A plate carrier reaches through a long slot in the hood to its drive. Splashes and loose bits must not follow it in through the lower part of that slot. Design the fixed barrier.

Datum: z = 0 on the steel deck, y = 0 at the front edge of the opening in the plastic base, y positive to the rear, x = 0 at the leftmost screw.

- The deck has M3 threads at x = 0, 81 and 162, y = -6. Its front edge is at y = -10.5.
- The base covers the deck in front of y = 0, with its underside at z = 7. A kerb at y = 0 rises to z = 12.5.
- The carrier's neck is 24 mm wide and sweeps from x = -9.5 to 167. From y = -3 to 4 its underside is at z = 17; behind that it is lower.
- The slot runs from x = -11 to 188 and from z = 10 to 24.5. The opening in the base ends at x = 185, with corners of 3 mm radius.
- The tail of the carrier's plate lock also passes through the slot, to the right of the neck, with its underside at z = 17.

Expect water, reagent and 70 % ethanol. Quantity: 500 a year.

The barrier has to stand in the groove under the moving neck, so it must be thin and straight. An angle of 1.21 mm stainless 304, laser-cut and bent once, fits there. Stainless needs no coating where splashes land.

The upright stands from y = 0.8 to 2, just behind the kerb and within the groove. It rises to z = 16.5, which leaves 0.5 mm under the neck and stands 4 mm above the kerb. Its length of 192 mm, from x = -9 to 183, covers nearly the neck's whole sweep and runs on past it at the right.

The neck's sweep alone doesn't set the length, because the slot is longer. A guard that stopped at x = 171, just past the sweep, would leave 14 mm up to the end of the base's opening at 185 with only the kerb in front of them, and splashes could get in above it. At x = 183 the guard still clears the opening's rounded corner, and passes 0.5 mm under the lock's tail. Above the kerb, 2 mm stay open at each end.

The foot points forwards under the base, where it stays out of the way of the drive, and ends at y = -10, still on the deck. Three 3.4 mm holes take M3 button-head screws. Sheet and head together are 2.9 mm high, well under the 7 mm available.

The model, in build123d:

```python
"""Slot guard. The origin is at x = 32, y = 2, z = 0 of the brief's datum: on the deck, at the upright's rear face."""

from math import radians, tan
from build123d import *

X = Vector(1, 0, 0)
Z = Vector(0, 0, 1)
CUT = Mode.SUBTRACT
THIN = 1.21
DECK_Z = 70
NEST = Vector(83, 68.5, 87)
GUARD_X = (-41, 151)  # runs on past the neck's sweep, nearly to the end of the base's opening
GUARD_SCREWS = (-32, 49, 130)


def aim(point, way=Z):
    return Location(Plane(tuple(Vector(point)), z_dir=way))


def pegs(points, d, length, way=Z, taper=0, mode=Mode.ADD):
    """Round bosses that run from the points along way."""
    with Locations(*(aim(p, way) for p in points)):
        size = (Align.CENTER, Align.CENTER, Align.MIN)
        if taper:
            Cone(d / 2, d / 2 - length * tan(radians(taper)), length, align=size, mode=mode)
        else:
            Cylinder(d / 2, length, align=size, mode=mode)


def holes(points, d, depth, way=Z, taper=0):
    pegs(points, d, depth, way, taper, CUT)


def folded(plane, t, *middle):
    """The section of sheet of thickness t, folded along its middle line with an inside radius of t."""
    with BuildSketch(plane) as section:
        with BuildLine():
            FilletPolyline(*middle, radius=1.5 * t)
        trace(line_width=t)
    return section.sketch


t = THIN
with BuildPart() as guard:
    extrude(folded(Plane.YZ.offset(GUARD_X[0]), t, (-12, t / 2), (-t / 2, t / 2), (-t / 2, NEST.Z - DECK_Z - 0.5)), GUARD_X[1] - GUARD_X[0], X)
    holes([(x, -8, 0) for x in GUARD_SCREWS], 3.4, t)

result = guard.part
```
